- Moving wall of an oil-filled capsule that turns a thermostat's heat expansion into lift.
- Datum: the capsule's axis.
- Mate below: a second membrane, joined to this one oil-tight all round. It should come from the same tools, and has a 1.5 mm oil hole on the axis.
- Mate above: a button with a 7 mm foot, fixed for good on the axis.
- Oil entering between 20 and 290 C at the bulb: about 600 mm³. Lift wanted: about 1.2.
- Oil left in the capsule when cold is a source of error: keep it under 100 mm³.
- Pressure: about 2 bar. The capsule must return by itself on cooling.
- Room: 41 mm across.
- The capsule itself stays below 80 C.
- 100,000 a year of this one.

To keep the cold oil small, the two membranes nest instead of facing each other. Each is a shallow dish with a rim turned down at 45 degrees. When two 0.2 mm rims touch, the centres lie 0.28 mm apart, which leaves a gap of 0.08 mm and about 76 mm³ of oil.

The foil is hard 301 stainless, which springs back on cooling and can be laser welded. It is 38 mm across, close to the room available, because a larger area needs less pressure for the same lift.

Two shallow ring waves, about 0.6 mm deep, let the wall move with less stretching than a flat disc. The middle stays flat over about 9.5 mm for the button's foot. The rim is 2 mm high, so the weld at its edge lies away from the bending waves.

A round blank is corrugated, dished and trimmed. The same tools make the lower membrane, which only adds the oil hole.

The model, in CadQuery:

```python
"""Upper membrane."""

import math
import cadquery as cq

capsule_d = 38
centre_d = 10
foil_t = 0.2
wave_h = 0.7
rim_h = 2
waves = [(centre_d / 2 + k * (capsule_d - 2 * rim_h - centre_d) / 8, -wave_h * (k % 2)) for k in range(5)]
membrane_line = [(0, 0), *waves, (capsule_d / 2, -rim_h)]


def strip(line, t, radius):
    """The section of bent sheet: its middle line, thickness and inside radius."""
    middle = radius + t / 2
    points = [cq.Vector(*p) for p in line]
    runs = [(b - a).normalized() for a, b in zip(points, points[1:])]
    normals = [cq.Vector(-d.y, d.x) * (t / 2) for d in runs]

    # ends of the straight runs on the middle line, each with its offset to the surface
    stations = [(points[0], normals[0])]
    for i, p in enumerate(points[1:-1]):
        setback = middle * math.tan(runs[i].getAngle(runs[i + 1]) / 2)
        stations.append((p - runs[i] * setback, normals[i]))
        stations.append((p + runs[i + 1] * setback, normals[i + 1]))
    stations.append((points[-1], normals[-1]))

    upper = [p + n for p, n in stations]
    lower = [p - n for p, n in reversed(stations)]

    section = cq.Workplane("XZ").moveTo(lower[-1].x, lower[-1].y)
    for side in (upper, lower):
        section = section.lineTo(side[0].x, side[0].y)
        for start, end in zip(side[1:-1:2], side[2:-1:2]):
            section = section.lineTo(start.x, start.y).tangentArcPoint((end.x, end.y), relative=False)
        section = section.lineTo(side[-1].x, side[-1].y)
    return section.close()


membrane = strip(membrane_line, foil_t, 2).revolve(360, (0, 0, 0), (0, 1, 0))

result = membrane
```
